A resin dryer blows the wet air from the bed it is regenerating out through its roof. This part is the last, upright length of that exhaust duct.

Heights are from point D, where its axis meets that of the bend below.

- Bend: tube of 102 mm outside and 98 mm bore, leaning 45° and cut on the plane that halves the turn.
- Roof sheet: 1,170 mm up. A soft collar of 102.8 mm bore guides the stack there and must let it grow.
- Plant's coupling: fits 102 mm tube; the top is 1,230 mm up.
- Lagging: a 25 mm thick sleeve grips the stack from 30 to 1,130 mm up.
- Air: 480 m³/h measured at room temperature, wet, leaving at up to about 180 °C.
- Quantity: 25 a year.

The plant's coupling, the roof collar and the lagging all want a plain 102 mm cylinder, so the stack is one length of S235 tube with no flange or joint above the bend. It is sawn, since stock tube needs only two cuts.

The lower end is mitred at 22.5°, half of the 45° turn. Both tubes then show the same oval at the joint and can be welded edge to edge. The upper end is square.

The 2 mm wall matches the bend's 98 mm bore, so there is no step inside. At 180 °C the air runs at 0.133 × 453 ÷ 293 ÷ 0.00754 = 27 m/s.

On its axis the stack is 1,230 mm long. Warming by 160 K lengthens it by 1,230 × 12 × 10⁻⁶ × 160 = 2.4 mm. It is fixed only at the bend and slides up through the collar. Silver silicone paint protects the steel against the wet, hot air.

The model, in OpenSCAD:

```openscad
// Exhaust stack.

$fn = 96;

SILL_Z = 270;
TIER = 1085;
RAIL_TOPS = [for (k = [0:2]) SILL_Z + k * TIER];
HEIGHT = RAIL_TOPS[2];
REGEN_D = 102;
DUCT_T = 2;
REGEN_CHAMFER = 50;
MITRE = 22.5;
STACK_Z = HEIGHT + 60;
EXHAUST_Z = 1220;
eps = 1;

d = REGEN_D;
length = STACK_Z - EXHAUST_Z - REGEN_CHAMFER;

module boss(d, z0, z1) {
    translate([0, 0, z0])
        cylinder(d = d, h = z1 - z0);
}

difference() {
    boss(d, -d, length);
    boss(d - 2 * DUCT_T, -d - eps, length + eps);

    // mitred lower end
    rotate([0, -MITRE, 0])
        translate([-1.5 * d, -1.5 * d, -2 * d])
            cube([3 * d, 3 * d, 2 * d]);
}
```
